A drone's rudder swings 25° each way behind a fin 9.2 mm thick and 261 mm high. Heights are from the fin's root. Hinge shanks of 4.7 mm enter it at 14, 140 and 230 mm, and reach 13 mm behind the hinge line; the fin's rear face is 1.2 mm ahead of that line. Two 3 mm horns, one to each side, stand at 29 and 37 mm, and a stalled servo pulls either with 91 N, 27 mm out. Below, the elevator hinges 12 mm further aft and 5 mm lower than the fin's root, and rises 20°. At least 0.017 m² of area is needed, as light as possible since it hangs at the tail, outdoors. 120 a year.

Low mass at the tail asks for an open frame. I start from a spruce strip, grain along the hinge, tapered from 9.2 to 2 mm over an 85 mm chord, and rout two bays of 80 × 66 mm through it. That removes about 25 g of 47 g; iron-on film closes the faces.

The hinge holes run deeper than the 9.8 mm nose bar, so each hinge sits where the wood continues behind it: the root, the middle rib and the top. Below 55 mm the root stays solid, because the horns pull there at up to 91 N × 27 mm, or about 2.45 N m. They stand in blind mortises, which leave 1.7 mm of wood at the far face.

The nose is bevelled at its edges and clears the fin by about 1 mm at 25°. The lower edge rises aft at 25°, which leaves at least 8 mm of height above the raised elevator.

The part in build123d (millimetres):

```python
"""Rudder, lying on its side: x is the height from the fin's root, y runs aft from the hinge line."""

import math
from build123d import *

BOND = 0.1  # glue line
TAIL_CORE = 8
TAIL_SKIN = 0.5
TAIL_THICK = TAIL_CORE + 2 * (BOND + TAIL_SKIN)
TAIL_TIP = 16
FIN_HIGH = 245
RUDDER_CHORD, RUDDER_FROM, RUDDER_MITRES, RUDDER_HINGES, RUDDER_HORNS = 85, 3, (25, -6), (14, 140, 230), (29, 37)
RUDDER_BAYS = (90, (95, 2))
FRAME_RIB = 10
FRAME_NOSE = 11
FRAME_EDGE = 8
BAY_R = 5
HINGE_GAP, HINGE_HOLE, HINGE_LONG, BEVEL = 1.2, 4.8, 13, 35
HORN_FOOT = (12, 28)
HORN_FLOOR = 3
MORTISE = 3.175
LOW = (Align.CENTER, Align.CENTER, Align.MIN)
Y = Vector(0, 1, 0)


def tan(degrees):
    return math.tan(math.radians(degrees))


def along(origin, z_dir, x_dir=None):
    return Plane(origin=origin, x_dir=x_dir, z_dir=z_dir).location


def window(x0, x1, y0, y1, radius=0):
    """A rectangle by its edges."""
    with BuildSketch(mode=Mode.PRIVATE) as sketch:
        with Locations(((x0 + x1) / 2, (y0 + y1) / 2)):
            RectangleRounded(abs(x1 - x0), abs(y1 - y0), radius) if radius else Rectangle(abs(x1 - x0), abs(y1 - y0))
    return sketch.sketch


RUDDER_WEDGE = (RUDDER_CHORD, TAIL_THICK)
RUDDER_ENDS = (RUDDER_FROM, FIN_HIGH + TAIL_TIP)


def wedge(depth, thick):
    """Section of a control surface: a bevelled nose and a straight taper."""
    half = [(HINGE_GAP, 3), (round(HINGE_GAP + (thick / 2 - 3) * tan(BEVEL), 1), thick / 2), (depth, 1)]
    return [(y, -z) for y, z in half] + half[::-1]


def wedge_angle(section):
    (y0, z0), (y1, z1) = wedge(*section)[1:3]
    return math.degrees(math.atan2(z1 - z0, y1 - y0))


def horn_place(section, x, flipped=False):
    """A horn stands square to the face opposite."""
    return Pos(x, 0, 0) * Rot(0, 180 * flipped, 0) * Rot(-wedge_angle(section), 0, 0)


def bay_edges(section, bays):
    """The openings of a frame, square to the face opposite its first horn."""
    pitch, *rows = bays
    middles = [first + k * pitch for first, count in rows for k in range(count)]
    return [(x - (pitch - FRAME_RIB) / 2, x + (pitch - FRAME_RIB) / 2, FRAME_NOSE, section[0] - FRAME_EDGE) for x in middles]


def mitred_strip(outline, ends, mitres, horns):
    with BuildPart() as strip:
        with BuildSketch(Plane.YZ.offset(ends[0] - 1)):
            Polygon(*outline, align=None)
        extrude(amount=ends[1] - ends[0] + 2)
        for x, mitre, keep in zip(ends, mitres, (Keep.TOP, Keep.BOTTOM)):
            split(bisect_by=Plane((x, 0, 0), z_dir=(1, -tan(mitre), 0)), keep=keep)
        for place in horns:
            with BuildSketch(Plane(place).offset(HORN_FLOOR)):
                with Locations((0, sum(HORN_FOOT) / 2)):
                    SlotCenterToCenter(HORN_FOOT[1] - HORN_FOOT[0], MORTISE, rotation=90)
            extrude(amount=-20, mode=Mode.SUBTRACT)
    return strip.part


def control_surface(section, ends, mitres, hinges, horns, bays):
    with BuildPart() as frame:
        add(mitred_strip(wedge(*section), ends, mitres, horns))
        with Locations(*[along((x, HINGE_GAP, 0), Y) for x in hinges]):
            Cylinder(HINGE_HOLE / 2, HINGE_LONG, align=LOW, mode=Mode.SUBTRACT)
        with BuildSketch(Plane(horn_place(section, 0))):
            for edges in bay_edges(section, bays):
                add(window(*edges, BAY_R))
        extrude(amount=section[1], both=True, mode=Mode.SUBTRACT)
    return frame.part


RUDDER_HORN = [horn_place(RUDDER_WEDGE, x, k) for k, x in enumerate(RUDDER_HORNS)]
RUDDER = (RUDDER_WEDGE, RUDDER_ENDS, RUDDER_MITRES, RUDDER_HINGES, RUDDER_HORN, RUDDER_BAYS)

result = control_surface(*RUDDER)
```
